Air must pass through each side of a dusty test rover's nose, through filter foam that can be changed from outside. From the rear one of two M3 clinch nuts, which sit level and 48 mm apart in the flat side wall, the wall's opening runs from 4 to 50 mm forward and from 7 to 27 mm up; the wall itself ends 56 mm forward and 34 mm up, with a 4 mm corner. The part sought covers that opening, carries the 47 x 21 x 3 mm self-adhesive foam on its back and lets the air in; there is no load beyond handling, and four are needed a year.

The foam does the filtering, so the plate only has to hold it, shield it and admit some air. A flat piece of 2 mm 5052, laser-cut, does that with two 3.4 mm screw holes.

It measures 65 x 40 mm and overlaps the opening by at least 6 mm all round. Its upper front corner has the wall's 4 mm radius, so the two edges run flush. A single 14 x 5 mm slot lies near the upper front end of the opening, 22 mm above the screws. The foam's adhesive must be left off behind the slot, as a closed film there would shut out the air. The rest of the foam stays covered from thrown sand. With both screws out, plate and foam come away together.

CAD program (CadQuery, mm):

```python
"""Cheek plate. Its x runs forward and its y up; the rear clinch nut lies at (196, 214)."""

import cadquery as cq

CLEAR = {2: 2.4, 2.5: 2.7, 3: 3.4, 4: 4.5, 5: 5.5, 6: 6.6}
SHEET = 2
STEP_X = 252
HOOD_Z = 248
NOSE_SLOT = (237, 236)
CHEEK_FROM, CHEEK_LOW, CHEEK_SCREWS = 187, 208, ((196, 214), (244, 214))


part = (
    cq.Workplane("XY", origin=(CHEEK_FROM, CHEEK_LOW, 0))
    .box(STEP_X - CHEEK_FROM, HOOD_Z - CHEEK_LOW, SHEET, centered=False)
    .edges("|Z")
    .fillet(2 * SHEET)
)
slot = cq.Workplane("XY").pushPoints([NOSE_SLOT]).slot2D(14, 5).extrude(SHEET)
screws = cq.Workplane("XY").pushPoints(CHEEK_SCREWS).circle(CLEAR[3] / 2).extrude(SHEET)

result = part.cut(slot).cut(screws)
```
